Two cords close the pincers of a robot's head. They come forward side by side from a pulley and turn outward, each round its own guide, and this part holds those guides ahead of the head's plate. Take the plate's underside and front edge as datum: the guides stand 14.5 mm ahead, 4.7 mm to each side of the middle, with their upper ends 13.7 mm below. Each is 4.5 mm across and 4 mm long and hangs on a #2-56 screw, which also holds a small range finder under it. The plate has #2-56 clearance holes 2 mm behind its edge, 5.5 mm to each side. At stall the cords together pull the guides back toward the plate with up to 75 N. One a year.

The guides hang low and forward, so the part is an angle: a wall down from the plate and a tongue ahead from its foot. I mill it in one piece from 6061, since a joint at the corner would sit where the load turns.

The cords pull about 15.7 mm below the plate, which bends the wall's top with 75 x 15.7 = 1,180 N mm. A wall 4 mm thick and 22 mm wide, less its two threads, sees about 25 MPa. The plate screws feel it more: they sit 2 mm from the edge it tips on, so each takes some 300 N at stall. Their threads are therefore 6 mm deep.

The tongue is 2.5 mm thick and tapers from 22 to 16 mm. It runs 3.5 mm past the centres of the guide holes. Everything above it is cut away, so the guides' screws go in from the top.

The part in build123d (millimetres):

```python
"""Tongue; carries the cord guides and the range finder. x points rearward, z up; the plate's front edge is at x = -65.5, its underside at z = -4.77."""

from math import radians, tan
from typing import NamedTuple
from build123d import *

class Thread(NamedTuple):
    name: str
    d: float
    pitch: float
    core: float  # tap drill
    clear: float  # clearance drill
    head_d: float  # button head
    head_h: float
    key: float
    sunk_d: float  # flat head
    nut_af: float
    nut_h: float


NO2 = Thread("#2-56", 2.18, 0.454, 1.75, 2.4, 4.15, 1.15, 1.27, 4.4, 4.76, 1.6)
DRILL_ANGLE = 118
EDGE_TAP = 6.0
SHEET_T = 1.59
THIN_T = 3.18
HEAD_L = 121.9
UNDER = -SHEET_T - THIN_T
LIP_X = -65.5
TONGUE_WALL, TONGUE_Z, TONGUE_T, TONGUE_END, TONGUE_HALF, TONGUE_SCREW_Y = 4.0, -16.0, 2.5, -83.5, (11.0, 8.0), 5.5
GUIDE_X = -80.0
GUIDE_Y = 4.7
BELOW = (Align.CENTER, Align.CENTER, Align.MAX)


def level(z):
    return Plane.XY.offset(z)


def drill(plane, points, d, depth):
    """Holes that go into the plane."""
    with Locations(*[plane.location * Pos(*p) for p in points]):
        Cylinder(d / 2, depth, align=BELOW, mode=Mode.SUBTRACT)


def tap(plane, points, thread, depth):
    """Blind threads, each with the run-out and point of its core drill."""
    core_depth = depth + 1.6 * thread.pitch
    drill(plane, points, thread.d, depth)
    drill(plane, points, thread.core, core_depth)
    with Locations(*[plane.location * Pos(*p, -core_depth) for p in points]):
        Cone(0, thread.core / 2, thread.core / 2 / tan(radians(DRILL_ANGLE / 2)), align=BELOW, mode=Mode.SUBTRACT)


def outline(*corners):
    """A face through corners (x, y) or (x, y, radius)."""
    if sum(a[0] * b[1] - b[0] * a[1] for a, b in zip(corners, corners[1:] + corners[:1])) < 0:
        corners = corners[::-1]
    with BuildSketch(mode=Mode.PRIVATE) as sketch:
        Polygon(*[c[:2] for c in corners], align=None)
        for c in corners:
            if len(c) > 2:
                fillet(sketch.vertices().sort_by_distance((c[0], c[1], 0))[0], c[2])
    return sketch.sketch


def both_sides(half):
    """Corners on +y, and their mirror images."""
    return [*half, *[(c[0], -c[1], *c[2:]) for c in reversed(half)]]


TONGUE_HOLES = [(LIP_X + TONGUE_WALL / 2, j * TONGUE_SCREW_Y) for j in (-1, 1)]
GUIDES = [(GUIDE_X, j * GUIDE_Y) for j in (-1, 1)]

root, end = TONGUE_HALF
with BuildPart() as tongue:
    with BuildSketch(level(UNDER)):
        add(outline(*both_sides([(TONGUE_END, end, 2), (LIP_X, root), (LIP_X + TONGUE_WALL, root)])))
    extrude(amount=TONGUE_Z - TONGUE_T - UNDER)
    with Locations((LIP_X, 0, TONGUE_Z)):
        Box(HEAD_L, HEAD_L, HEAD_L, align=(Align.MAX, Align.CENTER, Align.MIN), mode=Mode.SUBTRACT)
    drill(level(TONGUE_Z), GUIDES, NO2.clear, TONGUE_T)
    tap(level(UNDER), TONGUE_HOLES, NO2, EDGE_TAP)

result = tongue.part
```
